In a toy's gear train this part takes the motion from a single-start acetal worm (module 0.5, pitch diameter 5 mm) and passes it to a 16-tooth acetal idler with a profile shift of −0.2. It turns at 225 rpm on a fixed 1.5 mm steel axle between two bosses 6.8 mm apart; measured from the left boss, the idler's teeth run from 0.2 to 3.2 mm at a centre distance of 6.05 mm, and the worm's axis crosses at 5.2 mm, 8.6 mm from the axle. The idler's hub, 4.8 mm across, ends at 3.6 mm, and only this part keeps the idler on its stub. Expect 4 mN m in use and about 14 mN m if the train jams, with grease, indoors, in 100,000 toys a year.

Two centre distances settle the teeth. At module 0.5 the worm leaves a pitch radius of 6 mm, so 24 teeth; the idler leaves 2 mm, so 8. Both are moulded as one piece, so no joint has to carry the torque.

PA6 is chosen because both mates are acetal, and unlike plastics wear each other less. The wheel is 2.8 mm wide and centred on the worm. Its left face thus lies at 3.8 mm, 0.2 mm clear of the idler's hub, and holds the idler in place. Its teeth are straight, which lets the mould open without unscrewing; the worm's lead angle is only 6 degrees and the load is small.

Eight teeth would be badly undercut, so the pinion's profile is shifted by +0.3 and its tips are cut back slightly. A jam puts 14 / 2 = 7 N on a tooth, or about 19 MPa over 3 mm of face (7 / (3 × 0.5 × 0.25)), which PA6 bears.

The 1.7 mm bore runs freely on the axle, and the 6.4 mm length leaves 0.4 mm of end play.

The model, in build123d:

```python
"""Worm wheel. z runs along the axle from left to right; the worm's axis lies at z = 0, and the left boss ends at z = -5.2."""

import math
from build123d import *

DRAFT = 1
PLAY = 0.2  # running clearance of moulded parts
MODULE, BACKLASH, SPREAD = 0.5, 0.05, 0.05  # SPREAD opens each centre distance
TEETH = {"worm wheel": 24, "pinion": 8, "idler": 16, "beak": 24, "step": 24, "step pinion": 10, "tail": 30}  # of the whole train; this part is the worm wheel and the pinion
SHIFT = {"worm wheel": 0, "pinion": 0.3, "idler": -0.2, "beak": 0.2, "step": -0.2, "step pinion": 0.3, "tail": -0.3}
MOTOR_AT = (21, 47)
WORM_PITCH_D = 5
WHEEL_AHEAD = 7
AXLE_D = 1.5
SPUR_Z = (-5, -2)
MIDDLE_Z = (-1.4, 1.4)
ROD_X = 26


def polar(r, degrees, at=(0, 0)):
    return at[0] + r * math.cos(math.radians(degrees)), at[1] + r * math.sin(math.radians(degrees))


def post(at, d, z0, z1, draft=DRAFT):
    """A round boss, pin or hole, d across at z0, that widens toward z1 by the draft."""
    plane, r = Plane((*at, z0), z_dir=(0, 0, z1 - z0)), d / 2 + abs(z1 - z0) * math.tan(math.radians(draft))
    return Solid.make_cone(d / 2, r, abs(z1 - z0), plane) if draft else Solid.make_cylinder(d / 2, abs(z1 - z0), plane)


def gear_outline(name, phase):
    """Involute teeth at 20 degrees, with a tooth at the angle phase."""
    teeth, shift, angle = TEETH[name], SHIFT[name], math.radians(20)
    pitch = MODULE * teeth / 2
    base, root, tip = pitch * math.cos(angle), pitch + MODULE * (shift - 1.2), pitch + MODULE * (1 + shift - (0.15 if teeth < 12 else 0))
    roll = lambda r: math.tan(a := math.acos(min(base / r, 1))) - a
    half = lambda r: math.degrees((MODULE * (math.pi / 2 + 2 * shift * math.tan(angle)) - BACKLASH) / (2 * pitch) + roll(pitch) - roll(r))
    start, edges = max(base, root + 0.1), []
    for k in range(teeth):
        at = lambda r, way, step=0: polar(r, phase + 360 * (k + step) / teeth + way * half(r))
        for way in (-1, 1):
            edges += [Edge.make_line(at(root, way), at(start, way)), Edge.make_three_point_arc(at(start, way), at((start + tip) / 2, way), at(tip, way))]
        edges += [Edge.make_line(at(tip, -1), at(tip, 1)), Edge.make_line(at(root, 1), at(root, -1, 1))]
    return Face(Wire(edges))


def gear(name, z0, z1):
    return Solid.extrude(Pos(0, 0, z0) * gear_outline(name, PHASE[name]), (0, 0, z1 - z0))


def centres(a, b):
    return MODULE * (TEETH[a] + TEETH[b]) / 2 + SPREAD


def meshed(a, b, way):
    """The phase of gear b, which lies in the direction way from gear a."""
    return way + 180 + 180 / TEETH[b] - (PHASE[a] - way) * TEETH[a] / TEETH[b]


WAYS = {"idler": 90, "step": 212, "tail": 188}  # where each axle lies from the one before
AXLES = {"worm wheel": (MOTOR_AT[0] + WHEEL_AHEAD, MOTOR_AT[1] + (WORM_PITCH_D + MODULE * TEETH["worm wheel"]) / 2 + 2 * SPREAD)}
AXLES["idler"] = polar(centres("pinion", "idler"), WAYS["idler"], AXLES["worm wheel"])
WAYS["beak"] = math.degrees(math.acos((ROD_X - AXLES["idler"][0]) / centres("idler", "beak")))  # puts the beak gear's axle at x = ROD_X
AXLES["beak"] = polar(centres("idler", "beak"), WAYS["beak"], AXLES["idler"])
AXLES["step"] = polar(centres("beak", "step"), WAYS["step"], AXLES["beak"])
AXLES["tail"] = polar(centres("step pinion", "tail"), WAYS["tail"], AXLES["step"])
PHASE = {"worm wheel": -90 + 180 / TEETH["worm wheel"], "pinion": WAYS["idler"], "step pinion": WAYS["tail"]}
for driver, driven in (("pinion", "idler"), ("idler", "beak"), ("beak", "step"), ("step pinion", "tail")):
    PHASE[driven] = meshed(driver, driven, WAYS[driven])


def axle_bore():
    return post((0, 0), AXLE_D + PLAY, -10, 10, 0)


with BuildPart() as wheel:
    add(gear("worm wheel", *MIDDLE_Z))
    add(gear("pinion", SPUR_Z[0], MIDDLE_Z[0]))
    add(axle_bore(), mode=Mode.SUBTRACT)

result = wheel.part
```
